Rain falls on this lid, which closes a robot's sensor tower and lies under a 126 mm lidar of 1.05 kg. Measured level from the tower's front edge, the folded aluminium walls below are 186 mm wide at 0 and 412 mm wide from 71 back to 241 mm, and their top rises 14 degrees to the rear; a back cover, folded with a 2 mm inner radius, stands against them and laps over the lid from 223 mm on; the lidar's axis crosses the lid at 71 mm, square to it, with four M5 screws on a 64 mm square that come up through a bracket beneath, which bears the weight. Two upright posts, 40 mm deep and 30 wide, pass through at 187 mm, 90 mm either side of centre, inside rubber collars 53 x 42 mm, and the lidar's 4.5 mm cable must get inside; 100 are needed a year.

Since the bracket bears the lidar, the lid only has to keep water out and be clamped under four screws. A flat plate of 2 mm 5052, which welds to the aluminium walls, does that. It is laser-cut without any fold and welded on the walls' raked edge, where the seam can be ground smooth. It stops at 239 mm, clear of the bend in the back cover.

The posts are upright and the lid is raked, so a 40 mm post cuts it over 41.2 mm. The windows are 43.7 x 31.5 mm. That lets the welded tower slide down over both posts in spite of weld distortion, and the collars cover the gap.

The cable enters through a 32 x 14 mm slot for an oval grommet, 205 mm back on the centre line. Water runs forward on the slope, so at this high end only a narrow strip of lid drains towards the slot.

Water can also creep under the lidar, where painted faces without sealant would let it in through the four 5.5 mm screw holes. A ring of sealant round each, laid on the lid before the lidar is set down, shuts them. Whenever the lidar has been off, the rings are laid anew.

The part in CadQuery (millimetres):

```python
"""Tower lid. Its origin is at the foot of the tower's front, 263 mm below the lid's front edge; x runs to the rear."""

import math
import cadquery as cq

SKIN = 2
TUBE = 30
CLEAR = {2.5: 2.9, 3: 3.4, 3.5: 4, 4: 4.5, 5: 5.5, 6: 6.6, 8: 9}  # clearance holes
RAKE = 14  # the lid rises to the rear
RISE = math.tan(math.radians(RAKE))
SLANT = 1 / math.cos(math.radians(RAKE))
SIDES = (-1, 1)
RAIL_ENDS = (-632, 670)
CROSS_X = (-405, 405, RAIL_ENDS[1] - TUBE / 2)
TOWER_X = -627
TOWER_NOSE, TOWER_SHOULDER, TOWER_HALF, TOWER_DEPTH, TOWER_HEIGHT = 93, 71, 206, 241, 263
LIDAR_X = 71
LIDAR_SCREW = 32
LIDAR_SLOT_X, LIDAR_SLOT = 205, (32, 14)
MAST = (40, 30, 3, 1)
MAST_X = CROSS_X[0] - TUBE / 2 - 20
MAST_Y = 90

TOWER_PLAN = [(TOWER_DEPTH, -TOWER_HALF), (TOWER_SHOULDER, -TOWER_HALF), (0, -TOWER_NOSE), (0, TOWER_NOSE), (TOWER_SHOULDER, TOWER_HALF), (TOWER_DEPTH, TOWER_HALF)]
MAST_WINDOW = (MAST[0] * SLANT + 2.5, MAST[1] + 1.5, 1)

# the lid's outer face; its x runs up the slope
LID_PLANE = cq.Plane(origin=(0, 0, TOWER_HEIGHT), xDir=(1, 0, RISE), normal=(-RISE, 0, 1))


def on_lid(x, y=0):
    return (x * SLANT, y)


lidar_x = on_lid(LIDAR_X)[0]
LIDAR_SCREWS = [(lidar_x + i * LIDAR_SCREW, j * LIDAR_SCREW) for i in SIDES for j in SIDES]  # a ring of sealant round each, under the lidar, is not drawn

end = TOWER_DEPTH - SKIN
mast_windows = (
    cq.Sketch()
    .push([on_lid(MAST_X - TOWER_X, side * MAST_Y) for side in SIDES])
    .rect(MAST_WINDOW[0], MAST_WINDOW[1])
    .reset()
    .vertices()
    .fillet(MAST_WINDOW[2])
)

lid = (
    cq.Workplane(LID_PLANE)
    .polyline([on_lid(min(x, end), y) for x, y in TOWER_PLAN])
    .close()
    .extrude(-SKIN)
    .cut(cq.Workplane(LID_PLANE).placeSketch(mast_windows).extrude(-SKIN))
    .pushPoints([on_lid(LIDAR_SLOT_X)])
    .slot2D(*LIDAR_SLOT)
    .cutBlind(-SKIN)
    .pushPoints(LIDAR_SCREWS)
    .circle(CLEAR[5] / 2)
    .cutBlind(-SKIN)
)

result = lid
```
